- Anchors the cord that bends the outer joint of a prosthetic finger, and trims the cord's working length.
- The cord is 0.5 mm braid with an eye at each end. The eyes sit 1.9 mm to each side of the finger's middle plane, and each pulls up to 90 N.
- The pin crosses a nylon bone 10 mm wide. A 5 mm slot in its middle leaves a cheek of 2.5 mm on each side. The hole in the cheeks will be made to suit the pin.
- The length must be adjustable over at least 0.5 mm, and stay as set.
- A clinic must be able to renew the cord without breaking a glued joint.
- Sweat may reach it. The finger's skin covers both ends.
- 1,200 a year.

Length can be trimmed by turning an off-centre seat, but then something must stop it from turning back. A hexagon does that without a screw. The pin is a 10 mm length of 3 mm hexagon bar, pressed lightly into a matching hole; to adjust it, I push it out, turn it and push it in again.

Each eye has its own groove, 1.8 mm in diameter and 0.9 mm wide, 1.9 mm from the middle. Both grooves are 0.3 mm off the bar's centre, so the six positions move the eyes over 0.6 mm.

The two eyes pull 180 N together. On the cheeks that is 180 / (3 x 5) = 12 MPa over the projected area, which nylon can carry.

Drawn 303 bar already has the flats and resists sweat fairly well. An eccentric collet turns the grooves, and tumbling rounds their edges so that they don't cut the braid.

The part in FreeCAD (millimetres):

```python
"""Tendon pin. Seat and adjuster of the tendon: a hexagon with an eccentric groove for each eye."""

import math

import FreeCAD as App
import Part
from FreeCAD import Vector

TENDON_X = 1.9
TENDON_PIN_FLATS = 3
TENDON_PIN_LENGTH = 10
TENDON_SEAT_D = 1.8
TENDON_SEAT_W = 0.9
TENDON_THROW = 0.3
SIDES = (-1, 1)


def washer(d, bore, thickness):
    return Part.makeCylinder(d / 2, thickness).cut(Part.makeCylinder(bore / 2, thickness))


corner_radius = TENDON_PIN_FLATS / 2 / math.cos(math.pi / 6)
corners = [Vector(corner_radius * math.cos(i * math.pi / 3), corner_radius * math.sin(i * math.pi / 3), 0) for i in range(6)]
part = Part.Face(Part.makePolygon(corners + corners[:1])).extrude(Vector(0, 0, TENDON_PIN_LENGTH))
for s in SIDES:
    groove = washer(2 * TENDON_PIN_FLATS, TENDON_SEAT_D, TENDON_SEAT_W)
    groove.translate(Vector(TENDON_THROW, 0, TENDON_PIN_LENGTH / 2 + s * TENDON_X - TENDON_SEAT_W / 2))
    part = part.cut(groove)

result = part
Part.show(result)
```
